Where a robot's cable conduit comes up behind its turning column, it needs cover from knocks from behind and above. With x forward from the column's vertical axis and z up from the robot's mounting face, the guard can be fixed to a machined flat at x = −311 on the edge of the column's disc, from z = 480 to 504 and from y = −66 to 66; the 50 mm conduit runs crosswise there in a holder whose ring is 62 mm across and 24 mm long, turned 8° to follow the disc's edge and centred at x = −269, y = 38, z = 538. The guard turns with the column, must come off to reach the holder, and is needed 1,500 times a year.

Two sides need cover, so one bend is enough. The guard is an angle of 2 mm steel DC01, laser cut, bent once and painted.

Its upright lies on the flat and rises from z = 481 to 592. The top then reaches 72 mm forward, to x = −241, over the conduit where the holder grips it. Its underside at z = 590 clears the holder's top at 569 by 21 mm, and the upright clears the holder's back by 9 mm. The width of 130 mm, from y = −25 to 105, covers the holder and a length of conduit on either side.

The flat is only 24 mm high, so the two M6 screws stand side by side at z = 492, 55 mm apart. Both go in from behind, where a fitter can reach them with the conduit in place.

The model, in CadQuery:

```python
"""Cable guard."""

import cadquery as cq

CLEARANCE = {3: 3.4, 4: 4.5, 5: 5.5, 6: 6.6, 8: 9, 10: 11, 12: 13.5, 20: 22}

SHEET = 2
DISC_LOW = 480
DISC_FLAT = 311
GUARD_TOP, GUARD_REACH, GUARD_Y = 592, 72, (-25, 105)
GUARD_SCREWS = [(0, -10), (0, 45)]

x = -DISC_FLAT - SHEET
guard = (
    cq.Workplane("XZ", origin=(0, GUARD_Y[1], 0))
    .polyline([
        (x + GUARD_REACH, GUARD_TOP),
        (x, GUARD_TOP),
        (x, DISC_LOW + 1),
        (x + SHEET, DISC_LOW + 1),
        (x + SHEET, GUARD_TOP - SHEET),
        (x + GUARD_REACH, GUARD_TOP - SHEET),
    ])
    .close()
    .extrude(GUARD_Y[1] - GUARD_Y[0])
)
guard = guard.edges("<X and >Z").fillet(2 * SHEET)
guard = guard.edges(
    cq.selectors.NearestToPointSelector((x + SHEET, sum(GUARD_Y) / 2, GUARD_TOP - SHEET))
).fillet(SHEET)

screw_face = cq.Workplane(cq.Plane(origin=(x, 0, 492), xDir=(0, 0, 1), normal=(-1, 0, 0)))
guard = guard.copyWorkplane(screw_face).pushPoints(GUARD_SCREWS).hole(CLEARANCE[6], SHEET)

result = guard
```
